An idler wheel at the raised nose of a tracked robot turns the track chain back over the top. Design the wheel.

The chain is duplex ISO 606 12B: pitch 19.05 mm, rollers 12.07 mm, rows 19.46 mm apart, 11.68 mm between inner plates, plates 16.13 mm high. The path is laid out for 13 teeth. The wheel runs on a fixed 15 mm axle, on two sealed 6002 bearings (32 mm outside, 9 mm wide), one flush with each face. A shoulder and an end cap hold their inner rings, 38 mm apart over the outer faces.

In hard reverse the chain pulls with 0.96 kN on both runs, which puts 1.7 kN on the axle. The wheel passes on no torque. Expect rain and grit, no regular oiling, and 40 °C; the bearings are pressed in at about 20 °C. We need 50 a year.

An idler only guides the chain, so its teeth carry little and plastic will do. I turn it from acetal bar and mill the teeth. It needs no coating and doesn't rust.

The teeth are 10.8 mm wide, to enter the 11.68 mm between the plates. The body between the rows is 58 mm across, which leaves about 1.5 mm under the plates.

Heat is the risk, because acetal grows faster than steel. From 20 to 45 °C a 32 mm seat opens by 32 × 25 × 98 × 10⁻⁶ = 0.08 mm against the bearing. The seats are therefore bored 0.09 mm tight.

A 20 mm wide rib with a 27 mm bore stays between the two seats. Each outer ring butts against it, so the wheel can't walk along its axle even if a seat eases.

CAD program (build123d, mm):

```python
"""Nose sprocket."""

import math
from build123d import *

PITCH = 19.05
ROLLER = 12.07
ROW_Y = 9.73
PLATE_H = 16.13
BIG_TEETH = 24
NOSE_TEETH = 13
TOOTH_W = 10.8
WHEEL_W = 38
WEB_HOLES, WEB_CIRCLE, WEB_HOLE, WEB_T, WEB_FROM, WEB_TO = 5, 94, 14, 6, 54, 116
BEARINGS = {"6002": (15, 20.4, 32, 9), "6004": (20, 27, 42, 12), "6005": (25, 32, 47, 12)}  # bore, inner ring, outside, width
SHAFT_D = 25
LEAD_IN = 0.5
HANGING = (Align.CENTER, Align.CENTER, Align.MAX)


def polar(r, angle, about=(0, 0)):
    return (about[0] + r * math.cos(math.radians(angle)), about[1] + r * math.sin(math.radians(angle)))


def circle_of(d, count, first=0, about=(0, 0)):
    return [polar(d / 2, first + 360 * k / count, about) for k in range(count)]


def rounded(*corners):
    """A flat outline through corners (x, y) or (x, y, radius)."""
    turns = []
    for before, corner, after in zip(corners[-1:] + corners[:-1], corners, corners[1:] + corners[:1]):
        p, radius = Vector(*corner[:2]), corner[2] if len(corner) > 2 else 0
        a, b = (Vector(*before[:2]) - p).normalized(), (Vector(*after[:2]) - p).normalized()
        half = math.radians(a.get_angle(b)) / 2
        turns.append([p + a * radius / math.tan(half), p + (a + b).normalized() * (radius / math.sin(half) - radius), p + b * radius / math.tan(half)] if radius else [p])
    edges = []
    for this, following in zip(turns, turns[1:] + turns[:1]):
        edges += [Edge.make_three_point_arc(*this)] if len(this) > 1 else []
        edges += [Edge.make_line(this[-1], following[0])] if (this[-1] - following[0]).length > 1e-6 else []
    face = Face(Wire(edges))
    return face if face.normal_at().Z > 0 else -face


def half_section(*points):
    """The half section (radius, z) of a round piece, ready to revolve about z."""
    return Plane.XZ * rounded(*points)


def drill(d, depth):
    Cylinder(d / 2, depth, align=HANGING, mode=Mode.SUBTRACT)


def hub_keyway(bore, width, rise, length):
    """A keyway toward +x through a hub that stands on z = 0."""
    Box(bore / 2 + rise, width, length, align=(Align.MIN, Align.CENTER, Align.MIN), mode=Mode.SUBTRACT)


def pitch_radius(teeth):
    return PITCH / 2 / math.sin(math.pi / teeth)


def tip_radius(teeth):
    return round(pitch_radius(teeth) + 4, 1)


def tooth_gap(teeth):
    """One gap toward +x as ISO 606 draws it: the tip, flank and seat points of its upper half, and the seat's floor."""
    seat, flank, p = 0.51 * ROLLER, 0.12 * ROLLER * (teeth + 2), pitch_radius(teeth)
    half = 70 - 45 / teeth
    end, centre = polar(seat, 180 - half, (p, 0)), polar(seat + flank, 180 - half, (p, 0))
    far, r = math.hypot(*centre), tip_radius(teeth) + 0.3
    tip = polar(r, math.degrees(math.atan2(centre[1], centre[0]) - math.acos((far**2 + r**2 - flank**2) / (2 * far * r))))
    middle = sum(math.degrees(math.atan2(q[1] - centre[1], q[0] - centre[0])) for q in (end, tip)) / 2
    return tip, polar(flank, middle, centre), end, (p - seat, 0)


def sprocket_blank(teeth, bore):
    """Two rows of teeth on a hub; bore: the half section of the hole, from the outer face inward."""
    tip, hub = tip_radius(teeth), math.floor(pitch_radius(teeth) * math.cos(math.pi / teeth) - PLATE_H / 2 - 1)
    rim = [(hub - 1, -WHEEL_W / 2), (hub, 1 - WHEEL_W / 2)]
    for row in (-ROW_Y, ROW_Y):
        near, far = row - TOOTH_W / 2, row + TOOTH_W / 2
        rim += [(hub, near), (tip - 7, near), (tip, near + 1.8), (tip, far - 1.8), (tip - 7, far), (hub, far)]
    with BuildPart() as blank:
        revolve(half_section(*rim, (hub, WHEEL_W / 2 - 1), (hub - 1, WHEEL_W / 2), *bore), Axis.Z)
    return blank.part


def bearing_bore(bearing, tight):
    _, _, outside, width = BEARINGS[bearing]
    r, face = (outside - tight) / 2, WHEEL_W / 2
    half = [(r + LEAD_IN, face), (r, face - LEAD_IN), (r, face - width), (outside / 2 - 2.5, face - width)]
    return half + [(x, -z) for x, z in half[::-1]]


ACETAL_PRESS = 0.09  # still tight 25 C warmer; the rib between the two bearings holds the wheel along its axle
teeth = NOSE_TEETH
bore = bearing_bore("6002", ACETAL_PRESS)
keyed = False

tip, flank, end, floor = tooth_gap(teeth)
low = lambda q: (q[0], -q[1])
with BuildPart() as wheel:
    add(sprocket_blank(teeth, bore))
    with BuildSketch(mode=Mode.PRIVATE) as gap:
        with BuildLine():
            ThreePointArc(tip, flank, end)
            ThreePointArc(end, floor, low(end))
            ThreePointArc(low(end), low(flank), low(tip))
            Polyline(low(tip), (tip[0] + 2, -tip[1]), (tip[0] + 2, tip[1]), tip)
        make_face()
    with BuildSketch():
        with PolarLocations(0, teeth):
            add(gap.sketch)
    extrude(amount=WHEEL_W, both=True, mode=Mode.SUBTRACT)
    if teeth == BIG_TEETH:
        with BuildSketch(Plane.XY.offset(-WHEEL_W / 2)):  # hollowed from the hull's side
            Circle(WEB_TO / 2)
            Circle(WEB_FROM / 2, mode=Mode.SUBTRACT)
        extrude(amount=WHEEL_W - WEB_T, mode=Mode.SUBTRACT)
    if keyed:
        with Locations(*[(*p, WHEEL_W / 2) for p in circle_of(WEB_CIRCLE, WEB_HOLES, 36)]):
            drill(WEB_HOLE, WEB_T)
        with Locations((0, 0, -WHEEL_W / 2)):
            hub_keyway(SHAFT_D, 8, 3.3, WHEEL_W)

result = wheel.part
```
